Under a mower, a blade swings on this part, which hangs from a spinning bar. A blade that comes loose is a projectile, so its pull mustn't depend on friction under a bolt.

- Bar: 8 mm thick, with a 15 mm hole.
- Blade: 4 mm thick, with a 20 mm hole, rounded to a 25 mm radius there. It must swing freely below the bar and can't be allowed to drop off.
- An M10 class 10.9 bolt comes from below, tightened to about 41 kN. Above the bar are a thick washer, 28 mm across, and a lock nut.
- Pull: 4.3 kN outward at 3,000 rpm, with knocks from stones.
- Below, bush and 6.4 mm bolt head together must end less than 18 mm under the bar.
- Wet, sandy grass; 1,000 a year.

A spigot in the bar takes the pull directly. It is 14.95 mm across and 7 mm long, with a 10.5 mm bore. Its ring of 89 mm² carries 4.3 kN at 48 MPa in shear, and the bolt does nothing but clamp. The spigot ends 1 mm short of the bar's top, so that the washer grips the bar and not the bush.

The journal is 19.8 mm across and 4.6 mm long, which gives the blade 0.6 mm of play when the bolt is tight. Below it a flange, 36 mm across and 5 mm thick, holds the blade up. With the bolt head the stack reaches 16 mm under the bar.

The 41 kN passes through a shoulder of some 113 mm², at about 360 MPa, and sand wears the journal. Both call for 42CrMo4. It is turned in one piece and zinc-plated.

The model, in build123d:

```python
"""Blade bush. Its journal stands on z = 0, a little longer than the blade is thick; its spigot sits in the bar."""

from build123d import *

bush_d = 19.8
bush_bore = 10.5
bush_l = 4.6
bush_flange_d = 36
bush_flange_t = 5
bush_spigot_d = 14.95
bush_spigot_l = 7


def outline(plane, corners):
    """A closed outline; a corner's third number rounds it."""
    with BuildSketch(plane) as s:
        Polygon(*[c[:2] for c in corners], align=None)
        for c in corners:
            if len(c) > 2:
                fillet(s.vertices().sort_by_distance((c[0], c[1], 0))[0], c[2])
    return s.sketch


def turned(profile):
    """A piece of revolution about z, from its (radius, z) corners."""
    with BuildPart() as p:
        revolve(outline(Plane.XZ, profile), Axis.Z)
    return p.part


b, r, f, s, end = bush_bore / 2, bush_d / 2, bush_flange_d / 2, bush_spigot_d / 2, bush_l + bush_spigot_l

result = turned([(b, -bush_flange_t), (f - 1, -bush_flange_t), (f, 1 - bush_flange_t), (f, 0), (r, 0), (r, bush_l - 0.3), (r - 0.3, bush_l),
               (s, bush_l), (s, end - 0.5), (s - 0.5, end), (b, end)])
```
